An upright shaft takes the drive of a toy car down to its front wheels, at up to 250 rpm and 25.6 mN·m, and is also the pivot of the turret that holds them. Heights in mm above the floor: a crown gear, bore 1.98, sits from 11.6 to 15.2; the turret's bore, 3.15, runs from 15.3 to 22.9; above a 0.5 washer, the frame's bearing, 3.2, from 23.4 to 32.0, with a lead-in up to 23.7; a worm wheel, bore 1.98, from 32.3 to 37.7; and the cover's bearing, 2.2, from 38.1 to 45.0. Both gears turn with the shaft and must keep their heights unaided. The wheels may be shoved sideways with 20 N at the floor. Indoor use, 50,000 a year.

The gears need something to stop against, so I make the shaft in three steps: 2 mm for 3.6 mm, 3 mm for 17.1 mm, and 2 mm for 12.9 mm. Each gear is pressed home against an end of the thick part, whose length therefore sets the end play, 0.4 mm in all. Knurls under the gears carry the torque.

The thick part also takes the shove. At the frame's lower edge 20 N makes 20 × 23.7 = 474 N·mm, or about 180 MPa in 3 mm; a 2 mm shaft would see 600 MPa and bend. The upper step is the weak section: if the shaft bears at the cover's top, 474 × 12.7 / 21.3 = 283 N·mm makes 360 MPa, close to C45's yield at about 370, so it must be tested.

Turned from 3 mm drawn bar on an automatic lathe, the shaft gets square faces for the gears to stop against, and 50,000 a year suits such a machine. Cold extrusion would make no chips, but it leaves a cone at each step, and going from 3 to 2 mm cuts the section by 56%, where an open die manages about 30%. Nickel plating keeps it from rusting.

CAD program (FreeCAD, mm):

```python
"""Drive shaft. Knurled under the crown gear and the worm wheel, which are pressed home against the ends of its journal.

z = 0 is the shaft's lower end, 11.6 above the floor. The knurls' crests stand 0.04 proud; they are drawn smooth here.
"""

import FreeCAD as App
import Part
from FreeCAD import Vector

SHAFT_D = 2.0
JOURNAL_D = 3.0  # the drive shaft between its gears, where it carries the turret
WALL = 1.2
DECK = 22.0  # top of the plate above the floor
WHEEL_HUB_L = 5.4
FINAL_MODULE = 0.6
PINION_TEETH = 12
PINION_R = FINAL_MODULE * PINION_TEETH / 2
CROWN_HUB = (-1.0, 2.6)
MOTOR_H = 13.0
COVER_H = 21.8
TYRE_D = 18.0
AXLE_Z = TYRE_D / 2
CROWN_Z = AXLE_Z + PINION_R
SHAFT_BOTTOM, SHAFT_TOP = CROWN_Z + CROWN_HUB[0], DECK + COVER_H + WALL + 0.2
SHOULDERS = (CROWN_Z + CROWN_HUB[1], DECK + MOTOR_H - WHEEL_HUB_L / 2)
SHAFT_STEPS = ((SHAFT_D, SHOULDERS[0] - SHAFT_BOTTOM), (JOURNAL_D, SHOULDERS[1] - SHOULDERS[0]), (SHAFT_D, SHAFT_TOP - SHOULDERS[1]))


def rod(*steps):
    """A shaft up from z = 0, of steps (diameter, length), with chamfered ends."""
    cylinders = []
    z = 0
    for d, length in steps:
        cylinders.append(Part.makeCylinder(d / 2, length, Vector(0, 0, z)))
        z += length
    part = cylinders[0].multiFuse(cylinders[1:]).removeSplitter()
    ends = [e for e in part.Edges if min(abs(e.CenterOfMass.z), abs(e.CenterOfMass.z - z)) < 0.001]
    return part.makeChamfer(0.2, ends)


result = rod(*SHAFT_STEPS)
Part.show(result)
```
